- Fixed half of the lower shaft bearing in a coolant pump. It must last for years of daily shifts with no lubricant but the liquid.
- Shaft side: a ground tungsten carbide ring of 13.93 mm diameter, at 3,420 rpm. The play on diameter should be 0.04 to 0.12 mm.
- Housing side: a stainless pocket of 19 mm bore. Its floor is the datum and has a 15.5 mm hole. From 5 mm above the floor the pocket's wall is only 0.5 mm thick and bends easily.
- The carbide ring reaches from 3.5 mm below the datum to 8.5 mm above it.
- Side load: 30 N.
- Liquid: thin emulsion at 5 to 60 °C, with fines that pass a 1.8 mm screen.
- Quantity: 8,000 a year.

Thin emulsion lubricates poorly and carries grit, so the bush must be hard. Alumina against tungsten carbide resists that wear and doesn't rust. The blank is pressed and fired, then diamond-ground inside and out, because firing alone doesn't hold the play.

- **Bore:** 14 mm gives 0.07 mm of play on the 13.93 mm ring. Chamfers of 0.4 mm lead the ring in and keep the edges from chipping.
- **Outside:** 18.94 mm leaves 0.03 mm a side in the pocket. The bush is bedded there in epoxy, since a press fit could crack it.
- **Height:** at 6 mm, the upper outside chamfer starts 5.3 mm above the floor, beside the thin part of the wall. The wall rolls over this 0.7 mm chamfer and shuts the bush in. The lower edge has the same chamfer, so either end may go in first.
- **Load:** 30 / (14 × 5.2) = 0.4 MPa on the bore, at π × 0.014 × 57 = 2.5 m/s.

CAD program (OpenSCAD, mm):

```openscad
// Bearing bush.

$fn = 96;

BUSH_BORE = 14;
BUSH_D = 19;
BUSH_PLAY = 0.06;
BUSH_H = 6;
BUSH_EDGE = 0.7;
BUSH_LEAD = 0.4;

module bush(bore, outside, height, edge, lead) {
    rotate_extrude()
        polygon([
            [bore / 2 + lead, 0],
            [outside / 2 - edge, 0],
            [outside / 2, edge],
            [outside / 2, height - edge],
            [outside / 2 - edge, height],
            [bore / 2 + lead, height],
            [bore / 2, height - lead],
            [bore / 2, lead]
        ]);
}

bush(
    bore = BUSH_BORE,
    outside = BUSH_D - BUSH_PLAY,
    height = BUSH_H,
    edge = BUSH_EDGE,
    lead = BUSH_LEAD
);
```
